Each powered joint of an exoskeleton has an angle sensor on the end of its pivot. Please design the cover for sensor and lead, 400 a year.

Work from the pivot axis and the face of the round boss there, 53 mm across. The sensor board lies on that face: 50 mm across, 1 mm thick. Its plug and wires stay within 14 mm of the axis and 4 mm above the board. Three M3 × 8 button-head screws on a 21 mm radius pass the board into the boss, at 50 degrees either side of the lead and opposite to it.

The lead runs straight out and enters the housing 60 mm from the axis, through a face 4.5 mm lower than the boss. A 9 mm cable crosses 8.5 mm above the boss and must not rub.

The board has to be held firmly by the same screws. Expect knocks from hands and wheelchairs, and no water.

To clamp the board, the cover must bear on the board and nowhere else. So its rim stops 0.4 mm above the boss, and a recess 0.6 mm deep sits over the board's edge. The screws then pull cover, board and boss together.

I print it in PA12 powder and paint it. 400 a year does not pay for a mould, and printing gives the hollow nose at no extra cost.

The plan is a 53 mm round that tapers into a nose of 8 mm radius over the lead's hole. The nose drops past the boss and ends 0.4 mm above the lower face. Inside, a channel leads from a 28 mm wide space over the plug to the hole. It rises 5.6 mm above the boss, under a roof 1.4 mm thick.

At 7 mm in all, the cover stays 1.5 mm under the crossing cable. Its upper edges slope in, to shed knocks. The screw heads sit in open slots 6.6 mm wide, on 2 mm of plastic.

The model, in FreeCAD:

```python
"""Sensor cap. Bears only on the joint sensor's board, which its three screws pass and clamp on the boss; its nose covers the lead."""

import math
import FreeCAD as App
import Part
from FreeCAD import Vector

CHEEK_OUT = 21.5
BOSS_X = 26
CAP_R = 26.5
CAP_SCREW_R = 21
CAP_SCREWS = (-50, 50, 180)
SENSOR_WIRE_R = 60
SENSOR_R, SENSOR_T = 25, 1
CLEAR = {3: 3.4, 4: 4.5, 5: 5.5, 6: 6.6, 8: 9}
Z = Vector(0, 0, 1)


def wrap(a, b, z):
    """A wire drawn anticlockwise at height z round two circles (u, r) on the X axis, like a belt."""
    turn = math.acos((a[1] - b[1]) / (b[0] - a[0]))
    back = Part.Arc(Part.Circle(Vector(a[0], 0, z), Z, a[1]), turn, 2 * math.pi - turn)
    front = Part.Arc(Part.Circle(Vector(b[0], 0, z), Z, b[1]), -turn, turn)
    return Part.Wire([
        back.toShape(),
        Part.LineSegment(back.EndPoint, front.StartPoint).toShape(),
        front.toShape(),
        Part.LineSegment(front.EndPoint, back.StartPoint).toShape(),
    ])


def pad_z(a, b, z0, z1):
    """Extrudes the belt round two circles from z0 to z1."""
    return Part.Face(wrap(a, b, z0)).extrude(Z * (z1 - z0))


drop, tip, seat = CHEEK_OUT - BOSS_X + 0.4, SENSOR_WIRE_R, SENSOR_T + 2

part = Part.makeLoft([wrap((0, CAP_R - inset), (tip, 8 - inset), z)
                      for z, inset in ((drop, 0), (seat, 0), (7, 3))], True, True)
part = part.cut(Part.makeCylinder(CAP_R + 0.5, 0.4 - drop, Vector(0, 0, drop)))
part = part.cut(Part.makeBox(48, 60, 0.4 - drop, Vector(-30, -30, drop)))
part = part.cut(Part.makeCylinder(SENSOR_R + 0.3, SENSOR_T))
part = part.cut(pad_z((0, 14), (tip, 4), drop, 5.6))
for a in CAP_SCREWS:
    slot = pad_z((CAP_SCREW_R, 3.3), (CAP_R + 5, 3.3), seat, 7)
    hole = Part.makeCylinder(CLEAR[3] / 2, seat, Vector(CAP_SCREW_R, 0, 0))
    for tool in (slot, hole):
        tool.rotate(Vector(0, 0, 0), Z, a)
        part = part.cut(tool)

result = part.removeSplitter()
Part.show(result)
```
